This is the upright post of an air-powered lift arm, and it carries an overturning moment of 4.8 kN m that can point any way round. Heights are from the top of the base plate that it stands on. Six gussets hold it up to 976 mm, and a flange with a 169 mm socket, 3 mm deep, sits on its top with the underside at 2,374 mm. Air hoses run up inside. Five 4 mm hoses come in at 1,400 mm from a panel 10 mm off the post, and turn upward at once; at 1,243 mm, 50 degrees clockwise from them seen from above, a fitting's round tail of 18 mm enters through the wall. The arm stands indoors, and we build sixty a year.

The moment is the same all the way up, so a plain pipe suits it. I take S235 pipe of 168 × 7 mm, which fits the socket with 0.5 mm all round. Its section modulus is 137 cm³, and 4.8 kN m gives 35 MPa. Sawn to 2,377 mm, it fills the socket's 3 mm depth.

The openings are the weak places. The five hoses need height to bend upward, so their slot is 76 mm high but only 24 mm wide. Upright, it takes 24 mm from a circumference of 528; lying across, it would take 76. I estimate 84 MPa at its ends, which S235 bears. The slot is above the gussets, so nothing helps it there, and it is milled with round ends.

The fitting's tail gets a 24 mm drilled hole, 3 mm clear all round. Both openings go through one wall only.

CAD program (build123d, mm):

```python
"""Column."""

from build123d import *

BASE_T = 20
COLUMN_D, COLUMN_WALL = 168, 7
FLANGE_Z = 2394
SOCKET_H = 3
COLUMN_L = FLANGE_Z + SOCKET_H - BASE_T
INLET_Z, INLET_HOLE_D = 1263, 24
SERVICE_ANGLE = 140
PANEL_Z = 1420
COLUMN_SLOT_L, COLUMN_SLOT_W = 76, 24  # an upright hose slot behind the panel; its ends bear 84 MPa at the rated load


def facing(point, way):
    """A place whose z axis looks along way."""
    return Plane(point, z_dir=way).location


with BuildPart() as part:
    with BuildSketch():
        Circle(COLUMN_D / 2)
        Circle(COLUMN_D / 2 - COLUMN_WALL, mode=Mode.SUBTRACT)
    extrude(amount=COLUMN_L)
    with Locations(Rot(0, 0, -SERVICE_ANGLE) * facing((0, COLUMN_D / 2, INLET_Z - BASE_T), (0, 1, 0))):
        Hole(INLET_HOLE_D / 2, 2 * COLUMN_WALL)
    with BuildSketch(Plane.YZ):
        with Locations((0, PANEL_Z - BASE_T)):
            SlotOverall(COLUMN_SLOT_L, COLUMN_SLOT_W, rotation=90)
    extrude(amount=COLUMN_D, mode=Mode.SUBTRACT)

result = part.part
```
